We need a deck that carries the battery of a small quadcopter and has the video transmitter hanging below it. Origin on the craft's centre line, x to the tail, z from the deck's underside.

It rests on three M2 posts at (-29.5, ±10) and (30, 0) mm. The transmitter hangs on M2 screws at (-2.5, ±12.5) and (22.5, ±12.5), with rubber grommets 5.1 mm across against the underside. A foam pad, 47 × 17 mm, is stuck on top, centred at x = 2.

At the tail a battery plug 5.7 mm thick passes up through the deck; its front face comes forward to x = 34.8. At the nose a camera pivots at x = -25.2, z = -7.9. Its lens is 8.2 mm across, reaches 10 mm from the pivot and must swing up freely past 30 degrees.

A landing upside down presses 100 N onto the pad. Keep it light. Yearly need: 200.

Between the front and rear posts, 59.5 mm apart, 100 N on the pad gives about 900 N mm. A plate of 7075-T6, 1.5 mm thick, takes that with metal to spare, so I remove what the load doesn't need. Two windows, 20 × 13 mm, lie under the pad, which still has a 2 mm border to stick to. A pocket 0.7 mm deep thins the underside between the grommets, and these keep their full-thickness seats. The section beside a window still has 3.04 mm³, so the stress is about 300 MPa against a yield of about 500.

The plate is routed from both sides with a 1.5 mm cutter and anodised. Round eyes of 3 mm radius surround the front post and transmitter holes. A slot 6 mm wide, open at the tail, takes the plug with 0.15 mm on each side. A notch 14 mm wide between the front eyes keeps metal out of the lens's path.

The model, in CadQuery:

```python
"""Top plate."""

from math import hypot
import cadquery as cq

M2_CLEAR = 2.2
CORNERS = [(-1, -1), (-1, 1), (1, 1), (1, -1)]
PLATE_EDGE = 0.3
BODY_Y = 13
EYE_R = 3
FRONT_X, FRONT_Y, REAR_X = -29.5, 10, 30
POSTS = [(FRONT_X, -FRONT_Y), (FRONT_X, FRONT_Y), (REAR_X, 0)]
TOP_T = 1.5
NOTCH_X, TAPER_X, FORK_X, FORK_Y, SLOT_X, SLOT_W = -24.5, 24, 42, 6.6, 34.6, 6
FOAM_X = 2
TOP_WINDOW, TOP_WINDOW_PITCH = (20, 13, 3), 23  # length, width and corner radius, under the pad
TOP_POCKET, TOP_POCKET_DEPTH = (48, 19, 3.5), 0.7  # it lightens the underside, between the video board's grommets
VTX_X = 10
VTX_PITCH = 25
VTX_POSTS = [(VTX_X + sx * VTX_PITCH / 2, sy * VTX_PITCH / 2) for sx, sy in CORNERS]


def near(body, places, reach):
    """The upright edges within reach of the places."""
    return body.edges("|Z").filter(
        lambda e: any(hypot(e.Center().x - x, e.Center().y - y) < reach for x, y in places)
    )


plate = (
    cq.Workplane("XY")
    .moveTo(NOTCH_X, FRONT_Y - EYE_R)
    .lineTo(FRONT_X, FRONT_Y - EYE_R)
    .threePointArc((FRONT_X - EYE_R, FRONT_Y), (FRONT_X, BODY_Y))
    .lineTo(TAPER_X, BODY_Y)
    .lineTo(FORK_X, FORK_Y)
    .lineTo(FORK_X, SLOT_W / 2)
    .lineTo(SLOT_X, SLOT_W / 2)
    .lineTo(SLOT_X, -SLOT_W / 2)
    .lineTo(FORK_X, -SLOT_W / 2)
    .lineTo(FORK_X, -FORK_Y)
    .lineTo(TAPER_X, -BODY_Y)
    .lineTo(FRONT_X, -BODY_Y)
    .threePointArc((FRONT_X - EYE_R, -FRONT_Y), (FRONT_X, EYE_R - FRONT_Y))
    .lineTo(NOTCH_X, EYE_R - FRONT_Y)
    .close()
    .extrude(TOP_T)
)
plate = near(plate, [(NOTCH_X, FRONT_Y - EYE_R), (NOTCH_X, EYE_R - FRONT_Y)], 0.1).fillet(1.5)
plate = near(plate, [(FORK_X, s * y) for s in (-1, 1) for y in (FORK_Y, SLOT_W / 2)], 0.1).fillet(1)
plate = near(plate, [(SLOT_X, SLOT_W / 2), (SLOT_X, -SLOT_W / 2)], 0.1).fillet(1.1)

# each eye's circle starts on its -x side, inside the body
eyes = (
    cq.Workplane(cq.Plane(origin=(VTX_X, 0, 0), xDir=(-1, 0, 0), normal=(0, 0, 1)))
    .rarray(VTX_PITCH, VTX_PITCH, 2, 2)
    .circle(EYE_R)
    .extrude(TOP_T)
)
plate = plate.union(eyes)
plate = near(plate, VTX_POSTS, EYE_R + 0.1).fillet(EYE_R)
plate = plate.faces(">Z").edges().chamfer(PLATE_EDGE)

windows = (
    cq.Workplane("XY", origin=(FOAM_X, 0, 0))
    .rarray(TOP_WINDOW_PITCH, 1, 2, 1)
    .rect(*TOP_WINDOW[:2])
    .extrude(TOP_T)
    .edges("|Z")
    .fillet(TOP_WINDOW[2])
)
pocket = (
    cq.Workplane("XY", origin=(FOAM_X, 0, 0))
    .rect(*TOP_POCKET[:2])
    .extrude(TOP_POCKET_DEPTH)
    .edges("|Z")
    .fillet(TOP_POCKET[2])
)
holes = cq.Workplane("XY").pushPoints(POSTS + VTX_POSTS).circle(M2_CLEAR / 2).extrude(TOP_T)

result = plate.cut(windows).cut(pocket).cut(holes)
```
